One sliding part links a contactor's magnet to its three poles over a 7 mm stroke, shows the state at the front and drives add-on contact blocks. From the middle pole and the armature's top at rest, copper bridges sit at x = 0 and ±24 mm, undersides 33.2 mm up; each is 3 mm thick, with an 8.6 mm waist 11.8 mm long between 12 mm shoulders, and must lift 2 mm against a spring 8.4 mm across and 13 mm long (14 N closed). Two 13 mm return springs push up at x = ±24, height 6.2 mm (17 N together); the 22 mm thick armature hangs on an 11 × 1.2 mm key, 28 mm under its head and necked to 10 mm from x = -10.5 to its barbs, 5.5 mm below its top; a 4 × 4.5 mm finger reaches in to x = 28 at 9.2 mm; the housing guides it through three 17.6 × 11.7 mm openings, the middle one with a notch 6.8 mm wide out to x = 11.9 that lets the top of the carrier through from below, and the lid through one of 15.2 × 6.7 mm at x = 4.25. Build 100,000 a year for dry cabinets.

The carrier must slide freely for years with little play, so it is glass-filled polyester, which keeps its size in damp air where polyamide swells. It is injection moulded across the stroke, so that the bridge windows come straight out of the tool. Side cores form the key slots and the finger's socket.

Three columns rise from one beam, with 0.25 mm of play in the guides toward each end of the contactor. Each window is 9.2 mm wide at the bottom and 12.6 mm above. A bridge goes in high, then drops until its waist sits between the jambs and its shoulders can't pass. The spring above keeps it there.

Two cheeks about 2.7 mm thick straddle the armature. The 62 N of springs put 31 N on each, or 31 / (2 × 2.7 × 3.8) = 1.5 MPa in shear below the key, which leaves plenty for the blow on opening.

The beam is hollowed from both sides to a 2.4 mm web, to avoid sink marks and weight. Two posts on top show the state and form a T-slot for add-on blocks.

The part in CadQuery (millimetres):

```python
"""Carrier, at rest. z = 0 is the contactor's mounting plane; the armature's top, from which the brief measures heights, is at z = 63.8."""

import cadquery as cq

DRAFT, WALL, PLAY = 0.6, 2.2, 0.3
BOTH = (-1, 1)
PITCH = 24
POLES = (-PITCH, 0, PITCH)
DECK = 83
PLATE_T = 1.5
RAIL_Z = 3.6
BASE_Z = RAIL_Z + PLATE_T
STROKE = 7
WIPE = 2
STACK = 22
LEG = 11
CORE_LEGS = 13
ARMATURE_LEGS = 12
CUSHION = (14, 5, 3)
SQUEEZE = 0.5
CORE_Z = BASE_Z + WALL + CUSHION[2] - SQUEEZE
POLE_Z = CORE_Z + LEG + CORE_LEGS
ARMATURE_Z = POLE_Z + STROKE + ARMATURE_LEGS + LEG
KEY = (28, 11, 1.2)
KEY_BARB = (2.5, 0.5)
KEY_Z = ARMATURE_Z - LEG / 2
FLANGE_Z = 45
RETURN_X = 24
DECK_T = 2.5
CAGE_FLOOR = 4
CAGE_SINK = 2
CAGE_Z = DECK - CAGE_SINK
BAR_T = 3
BAR_Z = CAGE_Z + CAGE_FLOOR
TIP_T = 2
BRIDGE = (10, 36, 3)
SHOULDERS = (12, 18)
WAIST = 8.6
BRIDGE_Z = BAR_Z + BAR_T + 2 * TIP_T + STROKE - WIPE
COLUMN, COLUMN_Y, WEB, BEAM_X, BEAM_Y, BEAM_Z = 8.5, 5.6, 1.2, 33.4, 8, 70
FLAGS, FLAG_Y, FLAG_TOP = ((-3, 2), (6.5, 11.5)), 3, 127.6
FINGER_X, FINGER_Y, FINGER_Z = 28, 2, (73, 77.5)
CONTACT_SPRING = (0.9, 8.4, 5, 16.3, 13)  # 9 N as the tips touch, 14 N closed
ROOF_Z = BRIDGE_Z + BRIDGE[2] + CONTACT_SPRING[4]


def pm(half, about=0):
    return about - half, about + half


def block(x, y, z, pull):
    """A moulded wall, rib or pocket. It narrows by the draft from the first to the second value along the pull."""
    if pull == "x":
        u, v, span = y, z, x
        plane = cq.Plane((x[0], sum(y) / 2, sum(z) / 2), (0, 1, 0), (x[1] - x[0], 0, 0))
    else:
        u, v, span = x, z, y
        plane = cq.Plane((sum(x) / 2, y[0], sum(z) / 2), (1, 0, 0), (0, y[1] - y[0], 0))
    return cq.Workplane(plane).rect(abs(u[1] - u[0]), abs(v[1] - v[0])).extrude(abs(span[1] - span[0]), taper=DRAFT)


def key_slot(s):
    return block((s * KEY[0] / 2, s * (STACK / 2 - 1)), pm(KEY[1] / 2 + 0.15 - (KEY_BARB[1] if s < 0 else 0)), pm(KEY[2] / 2 + 0.1, KEY_Z), "x")


def finger_socket():
    return block((BEAM_X, FINGER_X - 0.5), pm(FINGER_Y + 0.15), (FINGER_Z[0] - 0.15, FINGER_Z[1] + 0.15), "x")


top, stop = ROOF_Z + 3, DECK - DECK_T - 0.8
carrier = (
    block(pm(BEAM_X), (0, BEAM_Y), (BEAM_Z, stop), "y")
    .union(block(pm(KEY[0] / 2), (0, BEAM_Y), (KEY_Z - 4.5, BEAM_Z + 1), "y"))
    .cut(block(pm(STACK / 2 + PLAY), (BEAM_Y, 0), (FLANGE_Z, ARMATURE_Z + 0.1), "y"))
)
for s in BOTH:
    carrier = (
        carrier
        .cut(block((s * 1.1, s * 11.8), (BEAM_Y, WEB), (ARMATURE_Z + 2.5, stop - WALL), "y"))
        .cut(block((s * 14, s * (BEAM_X - WALL if s < 0 else FINGER_X - 2.7)), (BEAM_Y, WEB), (BEAM_Z + WALL, stop - WALL), "y"))
        .union(block(pm(5, s * RETURN_X), (0, 1.6), (BEAM_Z - 4, BEAM_Z + 1), "y"))  # spring seat
    )
carrier = carrier.cut(block((FINGER_X - 4, BEAM_X - WALL), (BEAM_Y, FINGER_Y + WALL), (BEAM_Z + WALL, stop - WALL), "y"))
for x in POLES:
    carrier = (
        carrier
        .union(block(pm(COLUMN, x), (0, COLUMN_Y), (stop - 1, top), "y"))
        .cut(block(pm(COLUMN - WALL, x), (COLUMN_Y, WEB), (stop + 0.5, BRIDGE_Z - WALL), "y"))
        .cut(block(pm(WAIST / 2 + PLAY, x), (COLUMN_Y, 0), (BRIDGE_Z - 0.06, ROOF_Z - 1), "y"))
        .cut(block(pm(SHOULDERS[0] / 2 + PLAY, x), (COLUMN_Y, 0), (BRIDGE_Z + 6.5, ROOF_Z + 0.06), "y"))
        .union(block(pm(2.4, x), (0, 1.6), (ROOF_Z - 1.2, ROOF_Z + 1), "y"))  # spring seat
    )
carrier = carrier.union(block((FLAGS[0][0] + 1, FLAGS[1][1] - 1), (0, WEB), (top - 1, FLAG_TOP - 6), "y"))
for a, b in FLAGS:
    carrier = (
        carrier
        .union(block((a, b), (0, FLAG_Y), (top - 1, FLAG_TOP), "y"))
        .cut(block((a + 1.5, b - 1.5), (FLAG_Y, WEB), (top + 0.5, FLAG_TOP - 6), "y"))
    )
carrier = (
    carrier
    .cut(block((FLAGS[0][1] - 1.5, FLAGS[1][0] + 1.5), (FLAG_Y, 0), (FLAG_TOP - 4.5, FLAG_TOP - 2), "y"))  # T-slot drives an add-on block
    .mirror("XZ", union=True)
    .cut(key_slot(-1))
    .cut(key_slot(1))
    .cut(finger_socket())
)

result = carrier
```
